The crank turns an exoskeleton's knee linkage. Its drive shaft is 14 mm, with a 5 × 5 mm round-ended key to DIN 6885, and gives 13.5 N m at peak.

Datum: the end face of the gearbox's output, against which the crank is drawn. The shaft has a flange on the wearer's side, 18 mm across and 1.5 mm thick, that pulls the crank home. Another link sweeps across the shaft's end 11 mm from the datum, so crank and flange must both stay below that.

50 mm from the shaft axis, on the wearer's side, the crank carries a hardened pin: 10 mm spigot, 5.8 mm long, 16 mm collar, M5 thread in its end. The pin is loaded with up to 390 N, 22 mm from the datum. The crank's flanks also meet fixed stops 20.5 to 28.5 mm from the axis. Two a year.

I make the crank 10 mm thick, which leaves 1 mm to the passing link. The shaft's flange would use up that gap, so it sinks into a recess 19 mm wide and 1.5 mm deep.

That leaves 8.5 mm of keyed hub, of which the key's straight part fills about 5.5 mm. The key pushes with 13.5/0.007 = 1.9 kN on a flank of about 2.4 × 5.5 mm, roughly 145 MPa. I choose 7075-T6 for that repeated, reversing load. The keyway points down the arm, where there is most metal; elsewhere a hub of 14 mm radius leaves 7 mm round the bore.

The arm is 16 mm wide, as wide as the pin's collar, and its straight flanks meet the stops. At the full torque it bends at about 32 MPa in its plane.

The pin sits in a bore 6 mm deep. A countersunk M5 from the other side pulls its collar down, and the head stays flush towards the gearbox. Both bores are milled in one set-up so that they are parallel; the keyway is broached.

CAD program (build123d, mm):

```python
"""Knee crank.

The shaft's axis is the x axis, and x points toward the wearer. The datum, the end face of the gearbox's output, lies at x = 7 (HOLLOW_END). The arm points toward -z.
"""

from build123d import *

X = Vector(1, 0, 0)
PLATE = 6
LEAD = 0.4  # lead-in of bores and shaft ends
CLEAR = {3: 3.4, 4: 4.5, 5: 5.5, 6: 6.6, 8: 9}
SUNK_HEAD = 2.24  # ISO 10642 head, in thread diameters
BUSH_BORE = 10
BUSH_WALL = 1
HOLLOW_END = 7
SHAFT_D, SHAFT_FLANGE_D, SHAFT_FLANGE_T = 14, 18, 1.5
KEY_W = 5
KEYWAY_TO = 9.3
CRANK_L = 50
CRANK_T = 10
CRANK_W = 16
CRANK_HUB_R = 14
LINK3_X = HOLLOW_END + CRANK_T + 1
LINK4_X = LINK3_X + PLATE + 2
KNEE_PINS = {  # length of the collar, depth of the seat in the link
    "ear": (LINK3_X - PLATE - BUSH_WALL, PLATE),
    "crank": (LINK4_X - BUSH_WALL - HOLLOW_END - CRANK_T, 6),
    "rear": (LINK4_X - BUSH_WALL - LINK3_X - PLATE, 2.2),
}


def aim(point, axis):
    """A place whose z points along the axis."""
    return Plane(origin=point, z_dir=axis).location


def spots(normal, level, points):
    """Places on the face at that level which looks along the normal; points give the other two coordinates."""
    k = [abs(v) for v in normal].index(1)
    return [aim((*p[:k], level, *p[k:]), normal) for p in points]


def side(x):
    return Plane.YZ.offset(x)


def lathed(profile, axis=Axis.Z):
    """The solid of revolution of (radius, height) corners."""
    with BuildPart() as part:
        with BuildSketch(Plane.XZ if axis == Axis.Z else Plane.XY):
            Polygon(*(profile if axis == Axis.Z else [p[::-1] for p in profile]), align=None)
        revolve(axis=axis)
    return part.part


def cut(places, profile):
    tool = lathed([(0, 0), *profile, (0, profile[-1][1])] if profile[-1][0] else [(0, 0), *profile])
    with Locations(*places):
        add(tool, mode=Mode.SUBTRACT)


def hole(places, d, depth, lead=0):
    cut(places, [(d / 2 + lead, 0), (d / 2, -lead), (d / 2, -depth)] if lead else [(d / 2, 0), (d / 2, -depth)])


def sunk(places, m, depth):
    head, bore = SUNK_HEAD * m / 2, CLEAR[m] / 2
    cut(places, [(head, 0), (bore, bore - head), (bore, -depth)])


def slab(x0, x1, y0, y1, z0, z1, mode=Mode.ADD):
    with Locations(((x0 + x1) / 2, (y0 + y1) / 2, (z0 + z1) / 2)):
        Box(abs(x1 - x0), abs(y1 - y0), abs(z1 - z0), mode=mode)


def near(sketch, *points):
    return [sketch.vertices().sort_by_distance((*p, 0))[0] for p in points]


def keyed_bore(x0, x1):
    """Bore and keyway for the drive shaft; the key lies toward -z."""
    hole(spots(X, x1, [(0, 0)]), SHAFT_D, x1 - x0, LEAD)
    slab(x0, x1, -KEY_W / 2, KEY_W / 2, -KEYWAY_TO, 0, Mode.SUBTRACT)


CRANK_RECESS_D = SHAFT_FLANGE_D + 1

inner = HOLLOW_END + CRANK_T
with BuildPart() as crank:
    with BuildSketch(side(HOLLOW_END)) as outline:
        Circle(CRANK_HUB_R)
        with Locations((0, -CRANK_L / 2)):
            SlotCenterToCenter(CRANK_L, CRANK_W, rotation=90)
        fillet(near(outline, *[(s * CRANK_W / 2, -CRANK_HUB_R) for s in (-1, 1)]), 6)
    extrude(amount=CRANK_T)
    hole(spots(X, inner, [(0, 0)]), CRANK_RECESS_D, SHAFT_FLANGE_T)
    keyed_bore(HOLLOW_END, inner - SHAFT_FLANGE_T)
    hole(spots(X, inner, [(0, -CRANK_L)]), BUSH_BORE, KNEE_PINS["crank"][1], LEAD)
    sunk(spots(-X, HOLLOW_END, [(0, -CRANK_L)]), 5, CRANK_T)

result = crank.part
```
